A diving sound projector needs air behind its piston at the sea's own pressure. This part stores that air and gives it up as the sea squeezes it. The projector holds 1.2 litres, which must stay filled at 188 m (19.9 bar absolute) even if the air cools by 20 K after filling.

Measure from the recess in the projector's rear wall, where the mouth is clamped. The recess is 244 mm across and 2 deep. The clamping ring has a bore of 221.4 mm and is 20 thick. A plastic core, 216 mm across and 45 long, stands in the mouth. Round it all is a flooded steel can, 276 mm inside, whose dished end is 732 mm from the recess at its middle.

In the sea, inside and outside pressures are nearly equal; the wall folds on every dive. On deck the projector is filled through its air valve until its relief valve lifts at 0.7 bar, and then let down to the open air; both valves are capped for the dive. Seawater, 0 to 35 °C. Six a year.

To keep 1.2 litres at depth, the whole system needs at least 1.2 x 19.9 / 0.93 = 26 litres at the surface. I use the can's room instead of that minimum: a body 270 mm across and 720 long holds 37 litres, which leaves 0.6 at 188 m for the folds. It clears the can by 3 mm all round and by 12 at the middle of the end.

With equal pressures the wall only has to fold and hold air, so 2 mm of nitrile rubber will do. During filling, 0.7 bar would put 0.07 x 134 / 2 = 4.7 MPa into a free wall and balloon it; the can stops its sides after 3 mm, a stretch of 2%. So it must never be filled with the can off. It is compression-moulded between two halves over a mandrel.

The neck, 221 mm outside, passes the clamping ring and widens at 45° into the body. To come off the mandrel it stretches from 217 to 266 mm, by less than a quarter. A rim 2.5 mm thick is squeezed by a fifth in the 2 mm recess. The far end is rounded with a 60 mm radius.

CAD program (CadQuery, mm):

```python
"""Bladder. Full, as at the surface: 37 litres. At 188 m and 20 K colder they still fill the motor's 1.2, with 0.6 left for its folds.
It is filled until the relief valve lifts, and then let down to the open air by that valve's knob; then both valves are capped."""

import math
import cadquery as cq

RUBBER_T = 2.5
GLAND_R = 122
RIM_R = GLAND_R - 4.5
BLADDER_NECK_R = 110.5
BLADDER_NECK_L = 32
BLADDER_R = 135
BLADDER_END_R = 60
BLADDER_L = 720
BLADDER_WALL = 2


def bladder_body(inset=0):
    """z = 0 is its mouth; it hangs toward -Z."""
    neck, r, end = BLADDER_NECK_R - inset, BLADDER_R - inset, inset - BLADDER_L
    flare = -BLADDER_NECK_L - inset * math.tan(math.pi / 8)
    end_r = BLADDER_END_R - inset
    return (
        cq.Workplane("XZ")
        .moveTo(0, 0)
        .lineTo(0, end)
        .lineTo(r - end_r, end)
        .tangentArcPoint((r, end + end_r), relative=False)
        .lineTo(r, flare - r + neck)
        .lineTo(neck, flare)
        .lineTo(neck, 0)
        .close()
        .revolve(360, (0, 0, 0), (0, 1, 0))
    )


rim = cq.Workplane("XY").circle(RIM_R).extrude(-RUBBER_T)

result = bladder_body().union(rim).cut(bladder_body(BLADDER_WALL))
```
